This wheel drives one track of a 530 g indoor robot. Measure along its axis from the track's middle plane, outwards positive.

- Gearmotor: outer face at -11.5 mm. Its 7 mm shaft has two flats 5 mm apart from -10.5 to -2.5 mm, and a 1.75 mm hole, 9 mm deep, in its end. Stall torque is 0.3 N m.
- Track: steel pins of 1.6 mm, 13.8 mm apart under pull, eight to a turn. Seat their middles 17.85 mm from the axis.
- Link walls: they lie from 5.6 to 10.1 mm each side of the middle plane and reach 1.9 mm inwards from the pins.

The robot turns on the spot, which pushes the track sideways on the wheel. Expect carpet dust. We need four a year.

Four a year suits sintered PA12, printed with the axis upright so that teeth and socket come out round.

A toothed band 9 mm wide runs between the link walls with 1.1 mm to spare each side. Its edges are bevelled 1.2 mm, to lead the links back when a turn pushes them over. The notches open from 1.6 to 4 mm, because the 13.8 mm pitch is slightly longer than the 13.7 mm between seats. The eight-sided rim, 28.2 mm across flats, stays about 0.5 mm under the link walls, so the pins carry the load.

The 11.5 mm hub has a double-flat socket 7.5 mm deep. At stall each flat takes about 92 N on 18 mm², or 5 MPa, which PA12 bears easily. The socket has 0.25 mm of play and can't be trusted to grip, so a screw through its 1.5 mm floor holds it against the shaft's end. The head sits in a 6.2 mm well. A 2 mm web with ribs on its inner side joins hub and rim.

The part in CadQuery (millimetres):

```python
"""Sprocket."""

import cadquery as cq

TEETH = 8
TRACK_X = 40.5
PIN_D = 1.6
SEAT_R = 17.85  # the pins' middles, seated in a wheel
RIM_FLATS, RIM_D, RIM_BORE, RIM_W = 28.2, 29.3, 25.4, 16.5
BAND_D, BAND_W, BAND_BEVEL, NOTCH_FLOOR, NOTCH_MOUTH = 36.4, 9, 1.2, 1.6, 4
WEB, HUB_D, RIB_T = (2.5, 4.5), 11.5, 1.2
WEB_PIPS, WEB_PIP_R, HUB_PIPS, HUB_PIP_R, PIP_D = 16, 10, 4, 4.6, 1.4
SCREW_WELL_D, SCREW_HOLE_D, SOCKET_FLOOR_T, LEAD_IN, SOCKET_PLAY = 6.2, 2.5, 1.5, 0.4, 0.25
BOX_X = 20
SHAFT_D, SHAFT_FLATS, SHAFT_SHOULDER, SHAFT_END = 7, 5, 10, 18  # double-flat hobby gearmotor shaft


def boss(d, z):
    return cq.Workplane("XY", origin=(0, 0, z[0])).circle(d / 2).extrude(z[1] - z[0])


def pips(radius, count, turn):
    """A ring of small domes on a wheel's web."""
    return (
        cq.Workplane("XY", origin=(0, 0, WEB[1]))
        .polarArray(radius, turn, 360, count)
        .sphere(PIP_D / 2, combine=False)
    )


def wheel(hub_foot):
    """Z points outwards from the middle of the track. The teeth are bevelled at both sides, and lead the links' knuckles in."""
    seat = SEAT_R - PIN_D / 2
    band = cq.Workplane("XY").cylinder(BAND_W, BAND_D / 2).edges("%CIRCLE").chamfer(BAND_BEVEL)
    notch = (
        cq.Workplane("XY")
        .polyline([
            (seat, -NOTCH_FLOOR / 2),
            (BAND_D / 2, -NOTCH_MOUTH / 2),
            (BAND_D / 2 + 1, -NOTCH_MOUTH / 2),
            (BAND_D / 2 + 1, NOTCH_MOUTH / 2),
            (BAND_D / 2, NOTCH_MOUTH / 2),
            (seat, NOTCH_FLOOR / 2),
        ])
        .close()
        .extrude(BAND_W, both=True)
    )
    for i in range(TEETH):
        band = band.cut(notch.rotate((0, 0, 0), (0, 0, 1), (i + 0.5) * 360 / TEETH))

    rim = (
        cq.Workplane("XY")
        .polygon(TEETH, RIM_FLATS, circumscribed=True)
        .extrude(RIM_W / 2, both=True)
        .intersect(cq.Workplane("XY").cylinder(RIM_W, RIM_D / 2))
    )
    body = (
        band.union(rim)
        .cut(boss(RIM_BORE, (WEB[1], RIM_W / 2)))
        .cut(boss(RIM_BORE, (-RIM_W / 2, WEB[0])))
    )

    rib = (
        cq.Workplane("XY", origin=(0, 0, -RIM_W / 2))
        .rect(RIM_BORE + 1, RIB_T)
        .extrude(WEB[0] + RIM_W / 2)
    )
    for i in range(TEETH // 2):
        body = body.union(rib.rotate((0, 0, 0), (0, 0, 1), (i + 0.5) * 360 / TEETH))

    return body.union(boss(HUB_D, (hub_foot, WEB[0]))).union(pips(WEB_PIP_R, WEB_PIPS, 180 / WEB_PIPS))


foot, floor = BOX_X + SHAFT_SHOULDER + 0.5 - TRACK_X, BOX_X + SHAFT_END - TRACK_X

# keyed by the shaft's flats; its floor is screwed against the shaft's end
socket = boss(SHAFT_D + SOCKET_PLAY, (foot, floor)).intersect(
    cq.Workplane("XY", origin=(0, 0, foot))
    .rect(SHAFT_FLATS + SOCKET_PLAY, 2 * SHAFT_D)
    .extrude(floor - foot)
)
part = wheel(foot).cut(socket)
socket_mouth = part.faces("<Z").val().innerWires()[0].Edges()
part = part.newObject(socket_mouth).chamfer(LEAD_IN)

result = (
    part.cut(boss(SCREW_WELL_D, (floor + SOCKET_FLOOR_T, WEB[1])))
    .cut(boss(SCREW_HOLE_D, (floor, floor + SOCKET_FLOOR_T)))
    .union(pips(HUB_PIP_R, HUB_PIPS, 180 / TEETH))
)
```
